We need the sheet from which the stator core of a small external-rotor motor is stacked, 280,000 a year. All radii are from the bore's axis.

The core is bonded on a 58.5 mm f7 hub. Outside it turn 42 magnets, 10 mm long, whose flat faces come in to 40.9 mm; leave at least 0.35 mm of air. The stack must not be longer than the magnets.

It carries 36 coils, 10 degrees apart. Each needs 8.33 mm of clear radial length between insulated faces and must not slide off outward. The insulation is 0.2 mm thick on every slot wall. The wire, 0.49 mm over its enamel, is laid in from outside.

Each coil's steel carries 33 µWb at up to 200 Hz, and half of that returns to each side. Keep it at 1.7 T or less. The sheets must line up with each other and with a mark on the hub.

At 280,000 sheets a year a progressive die is the only sensible way to cut 36 slots. The strip is M270-35A silicon steel, 0.35 mm thick and insulated, which keeps eddy currents small at 200 Hz. Twenty-eight sheets make 9.8 mm, just inside the magnets' length.

The outside is 81 mm, for 0.4 mm of air. Teeth 2 mm wide give 19.6 mm² in the stack, so 33 µWb is 1.7 T. The yoke takes half the flux and is 1.47 mm thick under a slot, about 1.2 T.

From the slot root at 30.75 mm to the tip's underside at 39.7 mm, 8.55 mm stays clear after coating. The tip is 4.8 mm wide on the 2 mm tooth, so it traps the coil. The slot still opens 2.2 mm, or 1.8 mm coated, for the wire.

Two opposite notches in the bore, 1.5 mm wide and 0.4 mm deep, do the lining up. They sit behind teeth, and leave 1.2 mm of steel to the slot's corner, about 1.4 T.

The part in FreeCAD (millimetres):

```python
"""Lamination. One sheet of the core, with a notch on +x."""

import FreeCAD as App
import Part
from FreeCAD import Vector

TEETH = 36
TOOTH_PITCH = 360 / TEETH
CORE_OD = 81  # leaves an air gap of 0.4
CORE_BORE = 58.5  # +0.03/0; the host's hub is turned f7, which leaves room for its bond line
ROOT_R = 30.75
TOOTH_W = 2
TIP_W = 4.8
TIP_R = 39.7  # underside of the tooth's tip
SLOT_RUN_OUT = 1  # the slot's punch reaches past the tips
SLOT_CORNER = 0.25
NOTCHES = 2  # opposite each other, they clock the sheets in the stack and the stator on its hub
NOTCH_W = 1.5
NOTCH_DEPTH = 0.4
NOTCH_CORNER = 0.2
SHEET = 0.35

ORIGIN = Vector(0, 0, 0)
Z = Vector(0, 0, 1)


def slot_corners():
    """Outline of the slot between the tooth on +x and the next one, open past the tips."""
    side = [Vector(ROOT_R, TOOTH_W / 2, 0), Vector(TIP_R, TOOTH_W / 2, 0), Vector(TIP_R, TIP_W / 2, 0), Vector(CORE_OD / 2 + SLOT_RUN_OUT, TIP_W / 2, 0)]
    pitch = App.Rotation(Z, TOOTH_PITCH)
    return side + [pitch.multVec(Vector(p.x, -p.y, 0)) for p in reversed(side)]


def round_corners(punch, radius):
    return punch.makeFillet(radius, [e for e in punch.Edges if e.BoundBox.ZLength > SHEET / 2])


def polar(shape, count):
    return [shape.rotated(ORIGIN, Z, i * 360 / count) for i in range(count)]


corners = slot_corners()
slot = Part.Face(Part.makePolygon(corners + corners[:1])).extrude(Vector(0, 0, SHEET))
slot = round_corners(slot, SLOT_CORNER)

notch = Part.makeBox(2 * NOTCH_DEPTH, NOTCH_W, SHEET, Vector(CORE_BORE / 2 - NOTCH_DEPTH, -NOTCH_W / 2, 0))
notch = round_corners(notch, NOTCH_CORNER)

# half a pitch round, the disc's seam falls in a slot and leaves the tips whole
lamination = Part.makeCylinder(CORE_OD / 2, SHEET).rotated(ORIGIN, Z, TOOTH_PITCH / 2)
lamination = lamination.cut(Part.makeCylinder(CORE_BORE / 2, SHEET))
lamination = lamination.cut(polar(slot, TEETH) + polar(notch, NOTCHES))

result = lamination
Part.show(result)
```
